- Closes the back of a 130 diameter housing and keeps a loose seal seat in place.
- Datum: the housing's rear face, measured rearward, and its axis.
- A flange, 119.92 across, stands 4.6 out of the housing. Its rim has a groove 1.6 wide and 1.06 deep, centred at 3.
- The seal seat, 64.84 outside and 50.4 inside, ends at 4.7 and must not move back.
- A motor, 42.95 in diameter, passes through the middle and tilts 3.5° every way about a point 46 ahead of the datum.
- An air fitting, 10.2 across, comes out 38.7 below the axis.
- No pressure behind it; oil mist and filings outside.
- It must come off for service. Yearly need: 300.

This is a shallow cap, turned from 6061 with its recess and rim in one chucking. It is 130 across to match the housing and 6 thick. The 120 recess slides over the flange and is 4.7 deep, so the remaining 1.3 plate bears on the seal seat.

A plate that thin has no depth for screw heads. Four M2.5 dog-point set screws go in through the 5 mm rim instead, and their points stand in the flange's groove. The back stays smooth, and the cover comes off with one small key.

At the cover's outer face the tilted motor reaches a radius of 21.5 + 52 × sin 3.5° = 24.7. The 56 hole clears it by 3.3 and still overlaps the seal seat by more than 4 all round. A 10.5 hole lets the air fitting through.

CAD program (CadQuery, mm):

```python
"""Rear cover. Its origin is the outer face, 6 behind the housing's rear face; Z points forward, toward the housing, and Y up."""

import math
import cadquery as cq

EDGE = 0.3
BOTTOM = 270
DRUM_D = 130
COVER_T = 6
COVER_CHAMFER, COVER_M, COVER_SCREW_L, COVER_ANGLES = 0.8, 2.5, 6, (30, 120, 210, 300)
COVER_PLATE, COVER_BORE, COVER_HOLE = 1.3, 120, 56
PORT_R = 38.7
PORT_CLEAR_D = 10.5


def polar(r, angle):
    return r * math.cos(math.radians(angle)), r * math.sin(math.radians(angle))


def radial(angle, r, z):
    """A plane at radius r whose Z points away from the axis and whose X points along it."""
    return cq.Plane(origin=(*polar(r, angle), z), xDir=(0, 0, 1), normal=(*polar(1, angle), 0))


cover = (
    cq.Workplane("XY")
    .circle(DRUM_D / 2)
    .extrude(COVER_T)
    .faces(">Z")
    .workplane()
    .cboreHole(COVER_HOLE, COVER_BORE, COVER_T - COVER_PLATE)
)
cover = cover.faces("<Z").edges(cq.selectors.RadiusNthSelector(-1)).chamfer(COVER_CHAMFER)
cover = cover.faces(">Z").edges().chamfer(EDGE)
cover = cover.edges(cq.selectors.RadiusNthSelector(0)).chamfer(EDGE)

port = cq.Workplane("XY").moveTo(*polar(PORT_R, BOTTOM)).circle(PORT_CLEAR_D / 2).extrude(COVER_T)
cover = cover.cut(port)

for angle in COVER_ANGLES:
    screw = cq.Workplane(radial(angle, DRUM_D / 2, COVER_T / 2)).circle(COVER_M / 2).extrude(-COVER_SCREW_L)
    cover = cover.cut(screw)

result = cover
```
